- A robot's wrist swings between two cheeks. A gear drives it on one side; this part is the stub axle on the other, and cables pass through it.
- Datum: the wrist's seat face, distances outward along the swing axis.
- Wrist: recess Ø38, 1 mm deep; four M3 threads on Ø22, right through the 5 mm wall.
- Bearing 6807, 35 × 47 × 7 mm, to run in the cheek between 2 and 9 mm.
- Plugs up to 7.5 mm square pass through the middle. A plastic hub for the cables is pressed in from the outer end; it needs a Ø30 bore.
- Load: 27 N m of roll torque over the 56.5 mm to the gear's bearing gives 480 N radially. Swing ±120°.
- The gear sets the axis; this side must not fight it.
- 300 a year.

The bearing's 35 mm bore and the hub's 30 mm leave a wall of only 2.5 mm, and 1.5 mm under a snap-ring groove. I turn it from C45 steel, which keeps its size under the bearing's press fit.

The ring is 12.5 mm long. A 3 mm floor takes four M3 screws on Ø22, their heads inside the bore. The floor's Ø16 hole passes a 7.5 mm square plug, 10.6 mm over its corners. The bearing seat is Ø35.01 and starts at a shoulder 2 mm out; the groove at 9 mm takes a standard snap ring that holds the bearing.

The pilot is Ø37.8 in the Ø38 recess. That 0.2 mm of play is deliberate: with the screws loose, the ring settles where gear and cheek bearing put it, and is then tightened. A close pilot would force two axes into line.

CAD program (build123d, mm):

```python
"""Hollow ring."""

import math
from typing import NamedTuple
from build123d import *

X = Vector(1, 0, 0)
Z = Vector(0, 0, 1)
LEAD_IN = 0.5
BEARING_GRIP = 0.01
PITCH = {2.5: 0.45, 3: 0.5, 4: 0.7, 5: 0.8, 6: 1, 8: 1.25, 10: 1}  # M10 is fine-pitched
TAP_DRILL = {2.5: 2.05, 3: 2.5, 4: 3.3, 5: 4.2, 6: 5, 8: 6.8, 10: 9}
CLEARANCE = {2.5: 2.9, 3: 3.4, 4: 4.5, 5: 5.5, 6: 6.6, 8: 9}
COUNTERBORE = {3: 6.2, 4: 7.6, 5: 9.2, 8: 14}
DRILL_POINT = 140
J5_OUTPUT_PCD = 22
RING_PLAY, RING_SHOULDER, RING_T = 0.2, 2, 3  # the pilot's play on the diameter, the bearing shoulder's distance from the seat face, the floor's thickness
RING_BEARING = ("6807", 35, 47, 7)
RING_BORE = 30
RING_HOLE = 16


def outline(plane, corners):
    """A face on the plane through corners (u, v) or (u, v, radius)."""
    points = [plane.from_local_coords((c[0], c[1], 0)) for c in corners]
    turns = []
    for k, (corner, here) in enumerate(zip(corners, points)):
        back, on = (points[k - 1] - here).normalized(), (points[(k + 1) % len(points)] - here).normalized()
        radius, half = corner[2] if len(corner) > 2 else 0, math.radians(back.get_angle(on)) / 2
        reach, crown = radius / math.tan(half), radius / math.sin(half) - radius
        turns.append((here + back * reach, here + (back + on).normalized() * crown, here + on * reach) if radius else (here,))
    edges = []
    for turn, following in zip(turns, turns[1:] + turns[:1]):
        if len(turn) == 3:
            edges.append(Edge.make_three_point_arc(*turn))
        if (following[0] - turn[-1]).length > 1e-5:
            edges.append(Edge.make_line(turn[-1], following[0]))
    face = Face(Wire(edges))
    return face if face.normal_at().dot(plane.z_dir) > 0 else -face


def oblong(u0, u1, v0, v1, radius=0):
    return [(u0, v0, radius), (u1, v0, radius), (u1, v1, radius), (u0, v1, radius)]


def turn(profile, axis=Axis.Z, mode=Mode.ADD):
    """Revolves corners (radius, along) about the axis, with the seam 37 degrees round from x."""
    seam = Plane(axis.position, z_dir=axis.direction).rotated(tuple(axis.direction * 37)).x_dir
    revolve(outline(Plane(axis.position, x_dir=seam, z_dir=seam.cross(axis.direction)), profile), axis, mode=mode)


def sleeve(bore, outside, start, end, axis=Axis.Z, mode=Mode.ADD):
    turn(oblong(bore / 2, outside / 2, start, end), axis, mode)


def facing(point, out):
    return Location(Plane(point, z_dir=out))


def at_angles(centre, out, pcd, angles):
    """Points on a bolt circle. Angles count from +x about Z, and from +z about X and Y."""
    first = X if abs(out.Z) > 0.5 else Z
    second = Vector(*map(abs, out)).cross(first)
    return [Vector(centre) + (first * math.cos(math.radians(a)) + second * math.sin(math.radians(a))) * (pcd / 2) for a in angles]


def circle(centre, out, pcd, count, phase=0.0, without=()):
    angles = [phase + 360 * k / count for k in range(count)]
    return at_angles(centre, out, pcd, [a for a in angles if round(a) not in without])


class Holes(NamedTuple):
    """Equal holes. Each point is a mouth, or the face that a screw's head bears on; out points away from the metal."""

    name: str
    kind: str  # drill, tap, ream, bore, or back for a face cut from behind
    points: list
    out: Vector
    d: float
    depth: float
    head_d: float = 0  # counterbore above the point
    head_h: float = 0
    lead_in: float = 0
    cored: float = 0  # the hole that is there before

    drill_d = property(lambda s: TAP_DRILL[s.d] if s.kind == "tap" else round(s.d) - (0.5 if s.d > 13 else 0.2) if s.kind == "ream" else s.d)
    drill_depth = property(lambda s: s.depth + (3 * PITCH[s.d] if s.kind == "tap" else 1 * (s.kind == "ream")))
    point = property(lambda s: s.drill_d / 2 / math.tan(math.radians(DRILL_POINT / 2)) * (s.kind in ("drill", "tap", "ream")))


def through(name, points, out, size, depth, sunk=0):
    return Holes(name, "drill", points, out, CLEARANCE[size], depth + 1, COUNTERBORE[size] if sunk else 0, sunk)


def cut(holes):
    """Cuts a table of holes out of the part that is being built."""
    for h in holes.values():
        r, core = h.d / 2, h.drill_d / 2
        mouth = [(0, h.head_h), (h.head_d / 2, h.head_h), (h.head_d / 2, 0), (r, 0)] if h.head_d else [(0, 0), (r + h.lead_in, 0), (r, -h.lead_in)][:3 if h.lead_in else 2]
        step = [(core, -h.depth), (core, -h.drill_depth)] if core < r else []
        tool = Solid.revolve(outline(Plane.XZ, [*mouth, (r, -h.depth), *step, (0, -h.drill_depth - h.point)]), 360, Axis.Z).rotate(Axis.Z, 37)
        add([tool.moved(facing(p, h.out)) for p in h.points], mode=Mode.SUBTRACT, clean=False)


RING_END = RING_SHOULDER + RING_BEARING[3] + 3.5
RING_HOLES = {"screws": through("Ring screws", circle((0, 0, 0), Z, J5_OUTPUT_PCD, 4, 45), -Z, 3, RING_T)}


def ring_outside():
    """z from the wrist body outward: pilot and bearing shoulder, bearing seat."""
    pilot, seat, shoulder = (RING_BEARING[1] + 3 - RING_PLAY) / 2, (RING_BEARING[1] + BEARING_GRIP) / 2, RING_SHOULDER
    return [(seat - LEAD_IN, RING_END), (seat, RING_END - LEAD_IN), (seat, shoulder), (pilot, shoulder), (pilot, 0)]


def ring_inside():
    return [(RING_HOLE / 2, 0), (RING_HOLE / 2, RING_T - LEAD_IN), (RING_HOLE / 2 + LEAD_IN, RING_T), (RING_BORE / 2, RING_T), (RING_BORE / 2, RING_END - LEAD_IN), (RING_BORE / 2 + LEAD_IN, RING_END)]


SNAP_GROOVE = (33, 1.6, RING_SHOULDER + RING_BEARING[3])  # DIN 471 for a 35 shaft: diameter, width, z

with BuildPart() as p:
    turn(ring_outside() + ring_inside())
    sleeve(SNAP_GROOVE[0], RING_BEARING[1] + 1, SNAP_GROOVE[2], SNAP_GROOVE[2] + SNAP_GROOVE[1], mode=Mode.SUBTRACT)
    cut(RING_HOLES)

result = p.part
```
